A small electromagnet is wound directly on its core, and this flange confines the wire at either end; a machine has four, so 120,000 are needed a year. The core offers a knurled 7.6 mm seat up to an 8 mm shoulder, and the winding of 0.5 mm enamelled wire runs from 8.2 to 19 mm in diameter. Its start must come in at the first layer and its finish must get out from the last one, inside a shrunk sleeve whose mouth is 15 mm across; a metal wall 10.5 mm from the axis, less 0.4 mm of sleeve, limits the radius.

At 120,000 a year, an insulating flange is a moulding, here in black PA6. A diameter of 20 mm stands 0.5 mm above the last layer and stays inside the 10.1 mm radius that wall and sleeve leave. It is 2 mm thick throughout. The 7.5 mm bore presses onto the 7.6 mm seat and needs no other fixing.

A 1 mm hole centred 4.8 mm from the axis lets the start in at the first layer. On the opposite side a 1.2 mm slot runs in from the rim to a radius of 6 mm. The finish drops down it from the last layer and leaves at about 6.6 mm, inside the sleeve's 7.5 mm mouth. Hole and slot are in every piece, so one mould serves both ends of the coil.

The part in OpenSCAD (millimetres):

```openscad
// Bobbin washer.

$fn = 96;

eps = 0.01;

BOBBIN_D = 20;
BOBBIN_T = 2;
BOBBIN_BORE = 7.5;
START_R = 4.8;  // the wire comes in at the first layer
START_HOLE = 1;
FINISH_R = 6.6;  // from the last layer it drops into a slot, and leaves inside the sleeve's lip
FINISH_SLOT = 1.2;

module washer() {
    difference() {
        cylinder(d = BOBBIN_D, h = BOBBIN_T);
        translate([0, 0, -eps])
            cylinder(d = BOBBIN_BORE, h = BOBBIN_T + 2 * eps);
        translate([0, START_R, -eps])
            cylinder(d = START_HOLE, h = BOBBIN_T + 2 * eps);
    }
}

module slot() {
    translate([0, 0, -eps])
        linear_extrude(BOBBIN_T + 2 * eps)
            hull()
                for (r = [FINISH_R, BOBBIN_D - FINISH_R])
                    translate([0, -r])
                        circle(d = FINISH_SLOT);
}

difference() {
    washer();
    slot();
}
```
